- Top of a gas chromatograph's injector: it seals a glass liner below and seats a septum above, which a needle pierces.
- Datum: z along the axis; the body's flange, 38 across, ends at z 6. Angles from x.
- Body: M3 threads at y ±15. A 10 mm graphite ring round the liner lies in its top and must be squeezed.
- Liner: 6.3 across, top at z 8.5.
- Septum: 9 across, 3 thick. A hexagon nut with an M12 x 1 thread presses it and must stop on metal.
- Carrier gas enters beside the liner's top at 120°; septum purge leaves above the liner at 60°. Both tubes are 1/16 inch, brazed in.
- 6 bar, up to 450 °C at the flange. The septum stands 400 °C.
- 500 a year.

Heat and clean gas call for stainless steel, and everything but the ports and bolt holes is round, so it is turned from 303 bar and passivated.

A 4 mm flange, 38 mm across, takes two M3 screws. Its flat underside squeezes the graphite ring. The 7 mm bore clears the liner by 0.35 mm all round and ends 1.5 mm above it. The carrier port opens there at z 8.

Above that the bore narrows to 2 mm, which leads the needle's way and leaves solid metal under the septum. The purge port meets it at z 14.5.

The septum's seat is 9.1 mm across and 2.5 mm deep. A 3 mm septum is thus squeezed by 0.5 mm when the nut meets the rim at z 26, however hard someone turns it. For the nut to get there, the displaced rubber needs somewhere to go: rubber changes its shape but hardly its volume, and the septum's 191 mm³ don't go into a plain seat's 163 mm³. On a flat floor the nut would stop on rubber, about 0.4 mm short of the rim, and more force would only drive rubber into the needle's way. So the seat's floor has a groove 3 mm deep, down to z 20.5, from 5 mm across out to the seat's wall. That gives 299 mm³. Up to 400 °C the rubber swells by about a third, to some 255 mm³, which would already fill a groove 2 mm deep. The 5 mm land left at z 23.5 squeezes the septum by the 0.5 mm, and the wall between groove and thread keeps 0.8 mm of steel, as much as the rim has. At 6 bar the gas lifts the septum with 0.6 x 65 = 39 N, which the M12 thread holds easily.

With the flange at 450 °C the septum must stay 50 °C cooler. The steel between them passes about 0.2 W per degree, so the nut has to shed 10 W, which is roughly what a nut of this size gives off to still air at 400 °C. That leaves no margin: the septum's temperature must be measured on a first head before 450 °C is allowed.

CAD program (OpenSCAD, mm):

```openscad
// Injector head. Squeezes the liner's graphite seal and seats the 9 mm septum; carrier enters low, the septum purge leaves high.

$fn = 96;

CLEAR = 3.4;  // clearance holes
ZONE_FLANGE = 38;
ZONE_BOLT = 15;
PORT_D = 1.7;  // the ports take 1/16 inch tube
HEAD_PORTS = [8, 14.5];
GAS_WAYS = [60, 120];
FLANGE_BOTTOM = 6;
FLANGE_TOP = 10;
BODY_D = 16;
INJECTOR_TOP = 26;
INJECTOR_RELIEF = [10.4, 17, 19];  // diameter, heights
SEPTUM_SEAT = [9.1, 23.5];  // diameter, height
SEPTUM_GROOVE = [5, 20.5];  // the land's diameter and the groove's floor; it takes the rubber that the nut displaces
eps = 0.01;

// Revolves points [diameter, z] about z.
module turned(profile) {
    rotate_extrude()
        polygon([for (p = profile) [p[0] / 2, p[1]]]);
}

module zone_bolts() {
    for (y = [-ZONE_BOLT, ZONE_BOLT])
        translate([0, y, FLANGE_BOTTOM - eps])
            cylinder(d = CLEAR, h = FLANGE_TOP - FLANGE_BOTTOM + 2 * eps);
}

// A radial hole from the axis out through the wall.
module port(z, angle, length) {
    translate([0, 0, z])
        rotate([0, 90, angle])
            cylinder(d = PORT_D, h = length + eps);
}

neck = INJECTOR_RELIEF[0];
shoulder = INJECTOR_RELIEF[1];
thread = INJECTOR_RELIEF[2];

difference() {
    turned([
        [7, FLANGE_BOTTOM],
        [ZONE_FLANGE, FLANGE_BOTTOM],
        [ZONE_FLANGE, FLANGE_TOP],
        [BODY_D, FLANGE_TOP],
        [BODY_D, shoulder],
        [neck, shoulder],
        [neck, thread],
        [12, thread],
        [12, 23.2],
        [10.7, 23.85],
        [10.7, INJECTOR_TOP],
        [SEPTUM_SEAT[0], INJECTOR_TOP],
        [SEPTUM_SEAT[0], SEPTUM_GROOVE[1]],
        SEPTUM_GROOVE,
        [SEPTUM_GROOVE[0], SEPTUM_SEAT[1]],
        [2, SEPTUM_SEAT[1]],
        [2, FLANGE_TOP],
        [7, FLANGE_TOP]
    ]);
    zone_bolts();
    port(HEAD_PORTS[0], GAS_WAYS[1], ZONE_FLANGE / 2);
    port(HEAD_PORTS[1], GAS_WAYS[0], BODY_D / 2);
}
```
